- Side rail of a sliding drive tray: holds the drive's right side and guides it into a server bay. 500,000 a year.
- Datum, mm: x from the face's left edge, y back from the face, z from mid-height. Bay wall at x 106.1.
- Drive: base z −13, top 13.1, end y 172.5, side seated at x 103.7. 6-32 flat-head screws with 100 degree heads, 7.1 across, at y 42.4 and 144, z −6.65; heads may not stand out.
- Front channel: weld faces at x 104.3, being lips at y 6.1–16.6 beyond z ±9.3 and a rim at y 12–19, z −4.2 to 6.2. Ø2 pegs, 0.48 high, at y 14.8, z −1.5 and 3.5.
- Lever claws, 1.8 thick, sweep through at z −5.9 and 7.9, y 9.2–17.
- The open lever stops on the front edge at y 7, z −5 to 7, with 195 N.
- The drive must not rub on the bay floor.

Only 2.4 mm lies between the drive's seat and the bay wall, so this is a flat stamping in 0.8 mm DC01, zinc-plated, with everything else pressed into it.

The screw heads are deeper than the sheet. Each seat is therefore dimpled 0.6 mm toward the drive and countersunk, which brings the heads flush with the outer face at x 105.1. Ribs embossed 0.8 mm outward run to x 105.9 and guide the tray 0.2 mm off the wall.

Two feet reach z −13.2, 0.2 mm below the drive's base, and carry the sliding. Between them the edge rises to −10.9. The last 2.5 mm of the tip bends inward by 14 degrees to find the bay.

The claw slots are 8.8 x 2.8 mm, leaving 0.5 mm above and below each claw. The lever's 195 N on a 12 mm length of edge is only 20 MPa. Two 2.1 mm holes drop over the channel's pegs for welding.

The part in FreeCAD (millimetres):

```python
"""Right rail."""

import math

import FreeCAD as App
import Part
from FreeCAD import Vector

HALF = 13                       # half the height of the bezel
T, BEND_R = 0.8, 0.5
HOLE_PITCH, HOLE_FROM_END, HOLE_Z = 101.6, 28.5, 6.35 - HALF
DRIVE_END = 172.5
HOLES_Y = (DRIVE_END - HOLE_FROM_END - HOLE_PITCH, DRIVE_END - HOLE_FROM_END)
DIMPLE_D, DIMPLE_H = 6.1, 0.6   # a 6-32 UNC 100 degree flat head (ASME B18.6.3, 7.09 across) lies flush in it
SINK_D, HOLE_D = 5.7, 4.5       # the dimple's floor is countersunk at 90 degrees in a jig, not coined
FOOT_Z = HALF + 0.2             # the feet stand below the drive's base
CLAWS_Z = (-5.9, 7.9)
CLAW_SLOT_Y, CLAW_SLOT_W = (8.6, 17.4), 2.8
RIGHT = 104.3
DOWEL_HOLE = 2.1
RIGHT_DOWELS = ((14.8, -1.5), (14.8, 3.5))
RAIL_TOP, RAIL_LOW, RAIL_END, RAIL_NOSE = 6.8, -10.9, 174, 1.5
RAIL_START, FRONT_FOOT, REAR_FOOT = 19.8, 28, (154, 162)
SIDE_Y = 7
SIDE_Z = 11.4
RIBS_Y = ((30, 76.5), (85, 130.5), (134.5, 153.5), (162, 170.2))
RIB_Z, RIB_W, RIB_H, RIB_R = 1.3, 4.4, 0.8, 1
CURL_Y, CURL_ANGLE = 171.5, 14  # the right rail's tip leads into the bay


def round_corners(solid, radius):
    """Fillet the edges that run along x."""
    edges = [e for e in solid.Edges if abs(e.tangentAt(e.FirstParameter).x) > 0.9]
    return solid.makeFillet(radius, edges)


def rounded_rect(x, y, z, length, width, height, radius):
    """Rounded block centred on y and z, rising from x."""
    block = Part.makeBox(height, length, width, Vector(x, y - length / 2, z - width / 2))
    return round_corners(block, radius)


def screw_seats(body, x):
    """Countersunk dimples for the drive's screws, pressed into the rail's outer face at x."""
    inward = Vector(-1, 0, 0)
    for y in HOLES_Y:
        dimple = Part.makeCone(DIMPLE_D / 2 + DIMPLE_H, DIMPLE_D / 2, DIMPLE_H, Vector(x, y, HOLE_Z), inward)
        body = body.fuse(dimple.translated(Vector(-T, 0, 0))).cut(dimple)
        floor = Vector(x - DIMPLE_H, y, HOLE_Z)
        body = body.cut(Part.makeCone(SINK_D / 2, 0, SINK_D / 2, floor, inward))
        body = body.cut(Part.makeCylinder(HOLE_D / 2, 2 * T, floor, inward))
    return body


def lower_edge(start):
    """The rail's lower edge, with two feet, from the front to the rear."""
    rise = RAIL_LOW + FOOT_Z
    return [(start, -FOOT_Z), (FRONT_FOOT, -FOOT_Z), (FRONT_FOOT + rise, RAIL_LOW), (REAR_FOOT[0] - rise, RAIL_LOW), (REAR_FOOT[0], -FOOT_Z),
            (REAR_FOOT[1], -FOOT_Z), (REAR_FOOT[1] + rise, RAIL_LOW)]


def right_rail_outline():
    nose = [(RAIL_END - RAIL_NOSE, RAIL_LOW), (RAIL_END, RAIL_LOW + RAIL_NOSE), (RAIL_END, RAIL_TOP - RAIL_NOSE), (RAIL_END - RAIL_NOSE, RAIL_TOP)]
    return lower_edge(SIDE_Y) + nose + [(RAIL_START + SIDE_Z - RAIL_TOP, RAIL_TOP), (RAIL_START, SIDE_Z), (SIDE_Y, SIDE_Z)]


# the bent sheet, seen from above
curl = math.radians(CURL_ANGLE)
setback = (BEND_R + T / 2) * math.tan(curl / 2)
bend_y = CURL_Y - setback
tip = RAIL_END - CURL_Y - setback
outer_r = BEND_R + T


def on_bend(radius, angle):
    return Vector(RIGHT - BEND_R + radius * math.cos(angle), bend_y + radius * math.sin(angle), -FOOT_Z)


along_tip = Vector(-tip * math.sin(curl), tip * math.cos(curl), 0)
inner_start = Vector(RIGHT, SIDE_Y, -FOOT_Z)
outer_start = Vector(RIGHT + T, SIDE_Y, -FOOT_Z)
outer_tip = on_bend(outer_r, curl) + along_tip
inner_tip = on_bend(BEND_R, curl) + along_tip
profile = [
    Part.LineSegment(inner_start, outer_start),
    Part.LineSegment(outer_start, on_bend(outer_r, 0)),
    Part.Arc(on_bend(outer_r, 0), on_bend(outer_r, curl / 2), on_bend(outer_r, curl)),
    Part.LineSegment(on_bend(outer_r, curl), outer_tip),
    Part.LineSegment(outer_tip, inner_tip),
    Part.LineSegment(inner_tip, on_bend(BEND_R, curl)),
    Part.Arc(on_bend(BEND_R, curl), on_bend(BEND_R, curl / 2), on_bend(BEND_R, 0)),
    Part.LineSegment(on_bend(BEND_R, 0), inner_start),
]
rail = Part.Face(Part.Wire([g.toShape() for g in profile])).extrude(Vector(0, 0, 2 * FOOT_Z))

# its outline and openings, seen from the side
points = [Vector(RIGHT - 2 * T, y, z) for y, z in right_rail_outline()]
outline = Part.Face(Part.makePolygon(points + points[:1])).extrude(Vector(4 * T, 0, 0))
rail = rail.common(round_corners(outline, BEND_R))
for z in CLAWS_Z:
    rail = rail.cut(rounded_rect(
        RIGHT - 2 * T, sum(CLAW_SLOT_Y) / 2, z, CLAW_SLOT_Y[1] - CLAW_SLOT_Y[0], CLAW_SLOT_W, 4 * T, BEND_R))
for y, z in RIGHT_DOWELS:
    rail = rail.cut(Part.makeCylinder(DOWEL_HOLE / 2, 4 * T, Vector(RIGHT - 2 * T, y, z), Vector(1, 0, 0)))

for y0, y1 in RIBS_Y:     # embossed guide ribs
    # the straight foot of the block, T / 2 high, lies below the sheet's face
    rib = rounded_rect(
        RIGHT - T / 2, (y0 + y1) / 2, RIB_Z, y1 - y0, RIB_W + 2 * RIB_H, RIB_H + T / 2, RIB_R + RIB_H)
    crest = max(rib.Faces, key=lambda f: f.CenterOfMass.x)
    rib = rib.makeChamfer(RIB_H, crest.Edges)
    rail = rail.fuse(rib.translated(Vector(T, 0, 0))).cut(rib)

result = screw_seats(rail, RIGHT + T).removeSplitter()
Part.show(result)
```
